Each rear wheel of a goods robot has a worm gearbox. This part holds its shafts in line and joins it to the chassis. Datum: axle centre on the back face, z outward, y up; mm.

- Chassis plate at z = 0: hole 40.3, M6 bolts at (±34, -32) and (±38, 16).
- Axle along z: inner bearing 42 x 12 from z = 4, with a 0.5 shim behind. Worm wheel 70.8 across, hub from z = 18 to 40.
- Worm along x at y = 40, z = 28: bearings 30 x 9 starting 27 either side of centre, each with a 15 mm spacer outside it that passes the thrust to the motor or end cover.
- Motor and end cover at x = ±54: 29.9 pilots, M5 screws 28 above and below the worm.
- Outer housing: 71.95 spigot with O-ring from z = 50, flange at z = 56, four M5 on an 81 circle.
- Mudguard: two M4 at (±18, 76), z = 35.
- 770 N on the wheel at z = 107; 909 N of worm thrust; holds grease.
- Four a year, half of them left-handed.

Two shafts must cross at 40 mm and stay there, so the worm's seats, the axle's inner seat and the bore for the outer housing are cut in one solid block. At four a year that means milling 6061-T6; a casting would need a pattern and the same machining.

The outline is symmetric about the axle and both ends are alike. Either end takes the motor, and one part serves left and right.

The worm bore runs straight through at 30.01, so both bearings share one cut and can slide up to their spacers. The 72 mm cavity clears the wheel by 0.6 all round and also takes the housing's spigot. Its floor at z = 16 leads to the 41.99 bearing seat, whose shoulder at 3.5 leaves room for the shim. The M6 holes lie outside the cavity and end level with its floor.

A 40 mm spigot, 3 high, centres the case in the chassis plate. Above y = 50 both faces step back 12, which removes about 0.18 kg and leaves a thickness of 32. Chamfers of 0.5 lead the bearings in.

The model, in build123d:

```python
"""Gear case. The same case serves both sides: either end takes the motor or the worm cap.

z points outward and y up, so UP and DOWN run along the axle, LEFT runs along the worm and FRONT points to the floor."""

import math
from build123d import *

SIDES = (1, -1)  # the two ends along x, or above and below the worm
UP = (0, 0, 1)
DOWN = (0, 0, -1)
LEFT = (1, 0, 0)
FRONT = (0, -1, 0)
ON_BASE = (Align.CENTER, Align.CENTER, Align.MIN)
PITCH = {3: 0.5, 4: 0.7, 5: 0.8, 6: 1, 8: 1.25, 12: 1.75}
CENTRES = 40
CASE_T = 56
CASE_HALF = 54
CASE_TOP = 76
CASE_BOTTOM = -46
MID = CASE_T / 2  # plane of the worm
CAVITY_D, CAVITY_FLOOR, SPIGOT_D, SPIGOT_H, RELIEF_D = 72, 16, 40, 3, 36
CASE_STEP = (50, 12)  # both faces step back beside the worm: from this height, so deep
FEET = [(-34, -32), (34, -32), (-38, 16), (38, 16)]
HOUSING_D = 92
HOUSING_PCD = 81
INNER_BEARING_Z = 4
TIE_R = 28
FENDER_SCREW_X, FENDER_SCREW_Z = 18, 35
B6004 = (20, 42, 12)
B7200 = (10, 30, 9)
TIGHT, LEAD_IN = 0.01, 0.5  # M7 seats of outer rings, and the chamfer at their mouths
SHIM_T = 0.5
SEAT_FLOOR = INNER_BEARING_Z - SHIM_T
WORM_BORE = B7200[1] + 0.01


def seat(at, z=UP, x=None):
    """A place whose z and x axes point the given ways."""
    return Location(Plane(origin=at, x_dir=x, z_dir=z))


def polar(radius, count, start=0):
    return [(radius * math.cos(math.radians(start + k * 360 / count)), radius * math.sin(math.radians(start + k * 360 / count))) for k in range(count)]


def boss(at, way, d, length, mode=Mode.ADD):
    with Locations(seat(at, way)):
        Cylinder(d / 2, length, align=ON_BASE, mode=mode)


def hole(at, way, d, depth):
    boss(at, way, d, depth, Mode.SUBTRACT)


def tapped(at, way, d, depth):
    """A blind thread, with its tap drill 3 pitches deeper."""
    hole(at, way, d, depth)
    hole(at, way, d - PITCH[d], depth + 3 * PITCH[d])


def block(x0, x1, y0, y1, z0, z1, mode=Mode.ADD):
    with Locations(((x0 + x1) / 2, (y0 + y1) / 2, (z0 + z1) / 2)):
        Box(abs(x1 - x0), abs(y1 - y0), abs(z1 - z0), mode=mode)


def polygon(points, plane=Plane.XY, radius=0):
    with BuildSketch(plane) as sketch:
        with BuildLine():
            Polyline(*points, close=True)
        make_face()
        if radius:
            fillet(sketch.vertices(), radius)
    return sketch.sketch


def mirrored(half):
    """An outline that is symmetric about x = 0, from its right half."""
    return [*half, *[(-x, y) for x, y in reversed(half)]]


def case_outline():
    with BuildSketch() as outline:
        add(polygon(mirrored([(HOUSING_D / 2, CASE_BOTTOM), (CASE_HALF, 0), (CASE_HALF, CASE_TOP)])))
        fillet(outline.vertices().group_by(Axis.Y)[0], 14)
        fillet(outline.vertices().group_by(Axis.Y)[-1], 2)
    return outline.sketch


HOUSING_SCREWS = polar(HOUSING_PCD / 2, 4, 45)
CASE_THREADS = {  # mouth, way, thread, depth
    "feet": [((x, y, 0), UP, 6, 13) for x, y in FEET],
    "housing": [((x, y, CASE_T), DOWN, 5, 11) for x, y in HOUSING_SCREWS],
    "ends": [((s * CASE_HALF, CENTRES + k * TIE_R, MID), (-s, 0, 0), 5, 14) for s in SIDES for k in SIDES],
    "top": [((s * FENDER_SCREW_X, CASE_TOP, FENDER_SCREW_Z), FRONT, 4, 11) for s in SIDES],
}
CASE_BORES = [(CAVITY_D, CAVITY_FLOOR), (B6004[1] - TIGHT, SEAT_FLOOR), (RELIEF_D, INNER_BEARING_Z - 2)]  # diameter, floor
CASE_MOUTHS = [((0, 0, CASE_T), DOWN, CAVITY_D), ((0, 0, CAVITY_FLOOR), DOWN, B6004[1] - TIGHT),
               *[((s * CASE_HALF, CENTRES, MID), (-s, 0, 0), WORM_BORE) for s in SIDES]]

with BuildPart() as case:
    extrude(case_outline(), CASE_T, dir=UP)
    boss((0, 0, 0), DOWN, SPIGOT_D, SPIGOT_H)
    for z in (0, CASE_T - CASE_STEP[1]):
        block(-CASE_HALF, CASE_HALF, CASE_STEP[0], CASE_TOP, z, z + CASE_STEP[1], Mode.SUBTRACT)
    hole((-CASE_HALF, CENTRES, MID), LEFT, WORM_BORE, 2 * CASE_HALF)
    for d, floor in CASE_BORES:
        hole((0, 0, floor), UP, d, CASE_T)
    for at, way, d in CASE_MOUTHS:
        with Locations(seat(at, way)):
            Cone(d / 2 + LEAD_IN, d / 2, LEAD_IN, align=ON_BASE, mode=Mode.SUBTRACT)
    for group in CASE_THREADS.values():
        for thread in group:
            tapped(*thread)

result = case.part
```
